- Static seal under a screw-in sight glass on a pool valve's waste port.
- It lies on a flat ledge at the bottom of a 24.5 mm hole; the passage through the ledge is 18 mm.
- The glass presses on it with a flat ring, 22.5 mm outside and 19 mm inside. Its thread has a pitch of 1.814 mm.
- The owner tightens with the fingers, about a quarter turn past first touch, with 0.7 N m or so.
- The glass's end may come to rest 1 to 5 mm above the ledge.
- It must hold 3.5 bar in chlorinated water.
- 20,000 a year.

A quarter turn moves the glass 1.814 / 4 = 0.45 mm, and that is all the squeeze there is. On a 4 mm seal it is 11%. A 2 mm seal would have to take 23% in the same turn and be twice as stiff, which is harder on the fingers.

NBR sheet comes in 4 mm, so a steel-rule die cuts hole and outline in one stroke, with no mould to pay for.

The outside is 24 mm, which drops into the 24.5 mm hole and stays centred. The bore is 18 mm, level with the passage, so the rubber covers the glass's whole ring and does not stand in the water's way.

CAD program (CadQuery, mm):

```python
"""Flat seal."""

import cadquery as cq

SEAL_D = 24
SEAL_BORE = 18
SEAL_T = 4
outside = SEAL_D
bore = SEAL_BORE
height = SEAL_T

result = (
    cq.Workplane("XY")
    .circle(outside / 2)
    .circle(bore / 2)
    .extrude(height)
)
```
